This bar ties the right-hand uprights of an enclosed pipetting robot to the two beams that carry its gantry. Measure y back from the front upright's front face and z up from the upright tops.

- Uprights: 20 mm thick, M6 threads 16.5 mm deep on their mid-plane at y 30, 50, 592 and 612.
- Beams: 25 mm thick, z 0 to 60, centred at y 12.5 and 650.5. They end in the plane of the uprights' inner faces, with M6 threads at z 15 and 45.
- A window lies flat on the plane of the outer faces; nothing may stand out there. M4 screws come through it at z 30, y 12.5, 158, 308 and 458.
- A lamp hangs inside on M4 screws at z 30, y 90 and 526.

Allow 730 N upward at the front beam, the worst on either side of the machine. We need 60 a year, for a dry laboratory.

Beam ends and window leave 20 mm between them, so a straight flat bar fits: 20 x 60 mm and 663 mm long, which covers both uprights and both beam ends. It is 6061-T6, sawn to length, drilled from the outer face and from above, then anodised. No face needs milling.

The beams' M6 heads are 6 mm high and sit in counterbores 7 mm deep, so the window lies flat. That leaves 13 mm of metal under each head. The 730 N is shared by two screws, 365 N each, or 18 MPa of shear on an M6 thread's 20 mm².

From above, counterbores 15 mm deep leave 45 mm to pass, so an M6 x 60 screw gets 15 mm of thread in the upright. Their 11 mm diameter leaves 4.5 mm of bar on each side. The 730 N lifts the bar at y 12.5, ahead of both front screws, so they don't share it evenly. Taken about the screw at y 50, the one at y 30 holds 730 x 37.5 / 20 = 1370 N, or 68 MPa. That is a third of the 210 MPa at which even an A2-50 stainless screw yields.

The M4 holes for window and lamp are tapped right through, so all of them can be made from the outer face.

CAD program (build123d, mm):

```python
"""Right side bar, drawn where it sits in the machine: x counts from the machine's middle, the front upright's front face is at y -358 and the upright tops are at z 550."""

import functools
import math
from dataclasses import dataclass, replace
from build123d import *

UP = (0, 0, 1)
RIGHT = (1, 0, 0)
LEFT = (-1, 0, 0)
SIDES = (-1, 1)
LOW = (Align.CENTER, Align.CENTER, Align.MIN)
PITCH = {2.5: 0.45, 3: 0.5, 4: 0.7, 5: 0.8, 6: 1, 10: 1.5}
CLEAR = {2.5: 2.9, 3: 3.4, 4: 4.5, 5: 5.5, 6: 6.6}
COUNTERBORE = {2.5: 5.2, 3: 6.2, 4: 8.2, 5: 9.5, 6: 11}
WIDTH = 1100
SHEET = 1.5
SKIN_X = WIDTH / 2 - SHEET
OPENING_TOP = 550
WINDOW_T = 5
WALL_Y = 264
BAR = 60
POST_T = 20
BEAM_T = 25
FRAME_OUT = SKIN_X - WINDOW_T
FRAME_IN = FRAME_OUT - POST_T
FRAME_FRONT = -358
POST_Y = (FRAME_FRONT + BAR / 2, WALL_Y - BAR / 2)
BEAM_Y = (FRAME_FRONT + BEAM_T / 2, 292.5)
BEAM_Z = OPENING_TOP + BAR / 2
LAMP, LAMP_Y = (22, 420, 34), -50


@dataclass(frozen=True)
class Screws:
    """Like screws. Each spot is the seat under a head and the way from tip to head; grip is what they pass before their thread."""

    d: float
    length: int
    grip: float
    spots: tuple
    head: str = "Cap"

    @property
    def places(self):
        return [Plane(at, z_dir=way).location for at, way in self.spots]

    def on(self, *frames):
        return replace(self, spots=tuple((point(f, at), heading(f, way)) for f in frames for at, way in self.spots))

    def both_sides(self):
        return replace(self, spots=self.spots + tuple(((-at[0], *at[1:]), (-way[0], *way[1:])) for at, way in self.spots))


def point(frame, at=(0, 0, 0)):
    return tuple(round(v, 4) for v in (frame * Pos(*at)).position)


def heading(frame, way):
    return tuple(round(b - a, 4) for a, b in zip(point(frame), point(frame, way)))


def screws(d, length, grip, way, seats, head="Cap"):
    return Screws(d, length, grip, tuple((seat, way) for seat in seats), head)


POST_X = FRAME_IN + POST_T / 2
POST_BOLTS = [(POST_X, y + k) for y in POST_Y for k in (0, 20)]
POST_TOP_SCREWS = screws(6, 60, 45, UP, [(x, y, OPENING_TOP + 45) for x, y in POST_BOLTS]).both_sides()
BEAM_SCREWS = screws(6, 25, POST_T - 7, RIGHT, [(FRAME_OUT - 7, y, BEAM_Z + k) for y in BEAM_Y for k in (-15, 15)]).both_sides()
LAMP_SCREWS = screws(4, 10, 2, LEFT, [(FRAME_IN - 2, LAMP_Y + s * (LAMP[1] / 2 + 8), BEAM_Z) for s in SIDES], "Button").both_sides()
PILLAR_SCREWS = screws(4, 16, SHEET + WINDOW_T, RIGHT, [(WIDTH / 2, BEAM_Y[0], z) for z in (200, 470, BEAM_Z)], "Button").both_sides()
PANEL_SCREWS = screws(4, 16, SHEET + WINDOW_T, RIGHT, [(WIDTH / 2, y, z) for y, z in [*((y, z) for y in (-314, POST_Y[1]) for z in (200, 470)), *((y, BEAM_Z) for y in (-200, -50, 100))]], "Button").both_sides()


def block(xs, ys, zs, mode=Mode.ADD):
    with Locations((min(xs), min(ys), min(zs))):
        Box(abs(xs[1] - xs[0]), abs(ys[1] - ys[0]), abs(zs[1] - zs[0]), align=Align.MIN, mode=mode)


def about(middle, size):
    return (middle - size / 2, middle + size / 2)


def disc(d, z0, z1, places=((0, 0),), mode=Mode.ADD):
    with Locations(*places), Locations((0, 0, min(z0, z1))):
        Cylinder(d / 2, abs(z1 - z0), align=LOW, mode=mode)


def hole(d, z0, z1, places=((0, 0),)):
    disc(d, z0, z1, places, Mode.SUBTRACT)


def thread(d, top, depth, places):
    """A blind tapped hole down from top, with its core hole two pitches deeper."""
    hole(d, top, top - depth, places)
    hole(d - PITCH[d], top, top - depth - 2 * PITCH[d], places)


def tapped(joint, through=0):
    if through:
        hole(joint.d, -joint.grip, -joint.grip - through, joint.places)
    else:
        thread(joint.d, -joint.grip, math.ceil(2 * (joint.length - joint.grip + 1.5 * PITCH[joint.d])) / 2, joint.places)


def clearance(joint, sunk=0):
    hole(CLEAR[joint.d], 0, -joint.grip - 1, joint.places)
    if sunk:
        hole(COUNTERBORE[joint.d], 0, sunk, joint.places)


@functools.cache
def make_right_side_bar():
    with BuildPart() as bar:
        block((FRAME_IN, FRAME_OUT), (FRAME_FRONT, BEAM_Y[1] + BEAM_T / 2), about(BEAM_Z, BAR))
        clearance(POST_TOP_SCREWS, sunk=BAR)
        clearance(BEAM_SCREWS, sunk=POST_T)
        for joint in (PILLAR_SCREWS, PANEL_SCREWS, LAMP_SCREWS):
            tapped(joint, through=POST_T)
    return bar.part


result = make_right_side_bar()
```
